One segment of the screw on the left half of a dredging auger. Four of them, end to end, fill 240 mm of a 60 mm steel tube and are welded to it and to each other.

The auger turns at up to 200 rpm with its front side moving down and under, and this half must push sludge toward the robot's middle. At peak the half takes 125 N m, spread over its four segments.

In front, the outer face of a slotted screen passes 105 mm from the axis. To keep fingers safe, nothing that turns may come within 20 mm of that face. The trough's floor is 97 mm from the axis. Gravel goes through with the sludge. 240 segments a year.

With the front turning down, a right-hand screw on the left half carries sludge inward. The screen sets the outer radius: 105 less 20 is 85 mm. That also leaves 12 mm over the floor.

Each segment is half a turn at 120 mm pitch, so four fill the 240 mm. A half turn can be laser-cut as a flat ring sector and pressed to shape, which suits 240 a year. It spans 178 degrees; the missing two are the gap that the butt weld fills. The inner radius is 30.2 mm, to slip over the tube.

S235 presses and welds easily. One segment's share of the torque is 31 N m, or 1.6 kN of thrust, about 0.165 N/mm² over its face. The 4.3 mm thickness is measured along the axis. At the root the screw climbs at 32 degrees, so the plate is only 3.6 mm thick there, square to its face, and sees roughly 210 MPa as a plain cantilever, before the ring's own stiffness helps. That is under the 235 MPa at which S235 yields, but not by much. A pressed sheet is even in thickness: 4 mm sheet, the nearest stock size, brings the root down to about 175 MPa.

The part in build123d (millimetres):

```python
"""Left flight. The auger's front turns down and under, so a right-hand screw on the left sweeps to the middle."""

from build123d import *

AUGER_D = 170
AUGER_TUBE = (60, 5, 252)
AUGER_PITCH = 120
FLIGHT_T = 4.3
left_hand = False
inner = AUGER_TUBE[0] / 2 + 0.2
outer = AUGER_D / 2

with BuildPart() as half_turn:
    with BuildLine():
        Helix(AUGER_PITCH, AUGER_PITCH * 178 / 360, inner, lefthand=left_hand)
    with BuildSketch(Plane.XZ):
        with Locations((inner, 0)):
            Rectangle(outer - inner, FLIGHT_T, align=(Align.MIN, Align.CENTER))
    sweep(is_frenet=True)

result = half_turn.part
```
